Design the wheel that drives a mower's rubber track. The track has a pitch of 68 mm, a 14 mm carcass with its cords 5 mm from the inner face, and a hole 38 long and 24 wide in each link. Two rows of lugs stand 28 mm inward, starting 13 mm either side of the track's middle plane, our datum.

The shaft is 25 mm, with an 8 × 7 × 36 square-ended key. A spacer stops the hub 37 mm inboard. The shaft's full diameter ends 2 mm outboard; an M16 thread follows, with a washer 40 across and 6 thick, and a castle nut 24 across flats.

At 165 rpm the track should do 6 km/h. Peak torque is 125 N m, with shocks from stones, in grit and water. Each machine has two: 400 a year.

Speed fixes the tooth count: 6 km/h at 165 rpm is 606 mm a turn, or nine links. The cords then run at about 97 mm, so the disc's radius is 92.

The disc is 18 mm thick, which leaves 4 mm to each row of lugs. Nine teeth reach a radius of 110, through the carcass, with 8 mm fillets at their roots.

Teeth, disc and hub in one piece suit a sand casting, and ductile iron stands the shocks. Rim and tooth flanks have 2 degrees of draft. Five drafted windows save iron.

The hub runs from 37 mm inboard to 3 mm outboard, 1 mm past the shaft's shoulder, so the washer clamps the hub. A recess 60 mm across and 6 mm deep holds the washer. At 125 N m the key presses with 10 kN on 3 × 36 mm, or 93 MPa. Only bore, seats and keyway are machined.

CAD program (FreeCAD, mm):

```python
"""Sprocket."""

import FreeCAD as App
import Part
from FreeCAD import Vector
from math import acos, atan2, cos, degrees, hypot, radians, sin, tan

SHAFT_D = 25
KEY_W = 8
KEY_TOP = 15.8
SPROCKET_R = 92
TEETH = 9
TOOTH_R = 110
SPROCKET_T = 18
SPROCKET_HUB, SPROCKET_SEAT, RECESS_R, WINDOWS = -37, 3, 30, 5


def polar(r, angle, centre=(0, 0)):
    return centre[0] + r * cos(radians(angle)), centre[1] + r * sin(radians(angle))


def heading(a, b):
    return degrees(atan2(b[1] - a[1], b[0] - a[0]))


def turn_at(a, b, c):
    """How far the way a, b, c turns left at b."""
    return (heading(b, c) - heading(a, b) + 180) % 360 - 180


def corner_arc(a, b, c, r):
    """The arc that rounds the left turn at b: centre, radius, first and last outward angle."""
    turn = turn_at(a, b, c)
    centre = polar(r / cos(radians(turn / 2)), heading(a, b) + turn / 2 + 90, b)
    first = heading(a, b) - 90
    return centre, r, first, first + turn


def outline(arcs, grow, z):
    """A closed wire at height z through arcs joined by lines, grown outwards.

    Hollow arcs have a negative radius.
    """
    runs = []
    for centre, r, first, last in arcs:
        runs.append([Vector(*polar(r + grow, angle, centre), z) for angle in (first, (first + last) / 2, last)])
    edges = []
    for p, q in zip(runs, runs[1:] + runs[:1]):
        edges.append(Part.Arc(*p).toShape())
        if p[2].distanceToPoint(q[0]) > 1e-6:
            edges.append(Part.LineSegment(p[2], q[0]).toShape())
    return Part.Wire(edges)


def drafted(arcs, depth, taper):
    """A solid drafted both ways from its middle."""
    grow = -depth * tan(radians(taper))
    return Part.makeLoft([outline(arcs, grow, -depth), outline(arcs, 0, 0), outline(arcs, grow, depth)], True, True)


def disc_arcs():
    """The arcs around the toothed disc."""
    root_r, fillet_r = SPROCKET_R - 0.2, 8
    a, b, c, d = (80, -16), (TOOTH_R, -6), (TOOTH_R, 6), (80, 16)
    side = heading(a, b) - 90
    normal = polar(1, side)
    flank = a[0] * normal[0] + a[1] * normal[1]
    # half the angle between the two root fillets of a tooth
    half = -side - degrees(acos((flank + fillet_r) / (root_r + fillet_r)))
    tooth = [
        (polar(root_r + fillet_r, -half), -fillet_r, -half, side),
        corner_arc(a, b, c, 7),
        corner_arc(b, c, d, 7),
        (polar(root_r + fillet_r, half), -fillet_r, -side, half),
        ((0, 0), root_r, half, 360 / TEETH - half),
    ]
    arcs = []
    for k in range(TEETH):
        turn = 360 * k / TEETH
        for centre, r, first, last in tooth:
            centre = polar(hypot(*centre), heading((0, 0), centre) + turn)
            arcs.append((centre, r, first + turn, last + turn))
    return arcs


def window(inner, outer, span, r):
    """A window between two spokes."""
    corners = [(*polar(inner, -span * 0.6), r), (*polar(outer, -span), r), (*polar(outer / cos(radians(span)) - 2, 0), outer * 0.7),
               (*polar(outer, span), r), (*polar(inner, span * 0.6), r)]
    return [corner_arc(a, b, c, b[2]) for a, b, c in zip(corners[-1:] + corners[:-1], corners, corners[1:] + corners[:1])]


def cast_windows(arcs, depth, start):
    """Windows through a web, drafted both ways from its middle."""
    cutter = drafted(arcs, depth, -3)
    return [cutter.rotated(Vector(0, 0, 0), Vector(0, 0, 1), start + 360 * k / WINDOWS) for k in range(WINDOWS)]


def sprocket_casting():
    disc = drafted(disc_arcs(), SPROCKET_T / 2, 2)
    hub = Part.makeCone(26, 27, -SPROCKET_T / 2 - SPROCKET_HUB, Vector(0, 0, SPROCKET_HUB))
    body = disc.fuse(hub).removeSplitter()
    foot = [e for e in body.Edges
            if isinstance(e.Curve, Part.Circle)
            and abs(e.Curve.Radius - 27) < 1e-4
            and abs(e.Curve.Center.z + SPROCKET_T / 2) < 1e-4]
    body = body.makeFillet(4, foot)
    return body.cut(cast_windows(window(47, 73, 23, 8), SPROCKET_T / 2, 45))


r, top = SHAFT_D / 2, SPROCKET_T / 2
bore = Part.makeCylinder(r, SPROCKET_SEAT - SPROCKET_HUB, Vector(0, 0, SPROCKET_HUB))
chamfer = Part.makeCone(r + 0.5, r, 0.5, Vector(0, 0, SPROCKET_HUB))
recess = Part.makeCylinder(RECESS_R, top - SPROCKET_SEAT, Vector(0, 0, SPROCKET_SEAT))
keyway = Part.makeBox(KEY_TOP, KEY_W, SPROCKET_SEAT - SPROCKET_HUB, Vector(0, -KEY_W / 2, SPROCKET_HUB))

result = sprocket_casting().cut([bore, chamfer, recess, keyway]).removeSplitter()
Part.show(result)
```
